A floating table on an assembly lift may be turned a little by hand, and this part stops it softly. Four stand around the turning axis, on a plate below the table.

Datum: the axis and the plate's top.

- Each sits on a steel pin, 8 mm in diameter and 13 mm tall, at x = ±100, y = ±53.9.
- A steel bar fixed to the table turns between them. Its sides are at y = ±35 and its lower edge at z = 5. The table's underside is at z = 21.
- The table should stop between 4° and 6° either way.
- A fitter may push with 250 N at 445 mm from the axis. Two buffers share that, 100 mm out: 556 N each.
- Oil drips from powertrains.
- 320 a year, with no money for a mould.

A plain rubber sleeve on the pin does it: 22 mm outside, 15 high. At that diameter the bar's side meets the rubber at 4.5°, which leaves 1.5° of the allowed band to take up the push.

Polyurethane of 90 Shore A, because it stands the oil and is hard enough for the push. The shape is a straight cylinder with a straight bore, so it can be water-jet cut from 15 mm sheet, and 320 a year need no mould.

The bore is 7.8 on an 8 mm pin, so the sleeve grips by its own stretch and a worn one pulls off by hand. It stands 2 above the pin and clears the table's underside by 6.

The bar overlaps the sleeve over 10 of its height. At 556 N that is 2.5 MPa on the projected area, with 7 mm of rubber between bar and pin.

Size and hardness come from the full push. A sleeve of 20 in common NBR of 70 Shore A, about 5.5 MPa, meets the bar at 5°. By 6° the bar presses 1.8 mm into it, on a strip 11.5 wide and 10 high. It then holds at most 115 × 1.8 / 6 × 5.5 = 190 N, and at 556 N the table turns on to about 7°.

Polyurethane of 90 Shore A has about 20 MPa. At 22 outside it is pressed in 2.8 mm by 6°, on a strip 14.7 wide, and holds 147 × 2.8 / 7 × 20 = 1180 N. The strip is pressed less toward its edges, which takes off about a third, but the 780 N left still stop the table inside the band. A sleeve of 20 in the same polyurethane would be left with 460 N, which is too little.

The model, in build123d:

```python
"""Yaw buffer, about its own pin's axis; z = 0 is the plate's top."""

from build123d import *

YAW_BUFFER = (22, 15, 7.8)  # outside, high, bore; polyurethane of 90 Shore A
CUT = Mode.SUBTRACT
STANDING = (Align.CENTER, Align.CENTER, Align.MIN)
HANGING = (Align.CENTER, Align.CENTER, Align.MAX)


def boss(diameter, ends, points=((0, 0),), plane=Plane.XY, mode=Mode.ADD):
    """Round pads or bores, square to a plane, between two heights above it."""
    with Locations(*[plane.location * Pos(x, y, min(ends)) for x, y in points]):
        Cylinder(diameter / 2, abs(ends[1] - ends[0]), align=STANDING, mode=mode)


def face_at(face):
    return face if isinstance(face, Plane) else Plane.XY.offset(face)


def holes(diameter, points, face, depth, mouth=0):
    """Holes into a face (a plane or a height), with a 90 degree mouth if one is given."""
    boss(diameter, (-depth, 0), points, face_at(face), CUT)
    if mouth:
        with Locations(*[face_at(face).location * Pos(x, y) for x, y in points]):
            Cone(diameter / 2, mouth / 2, (mouth - diameter) / 2, align=HANGING, mode=CUT)


across, high, bore = YAW_BUFFER
with BuildPart() as part:
    Cylinder(across / 2, high, align=STANDING)
    holes(bore, [(0, 0)], high, high)

result = part.part
```
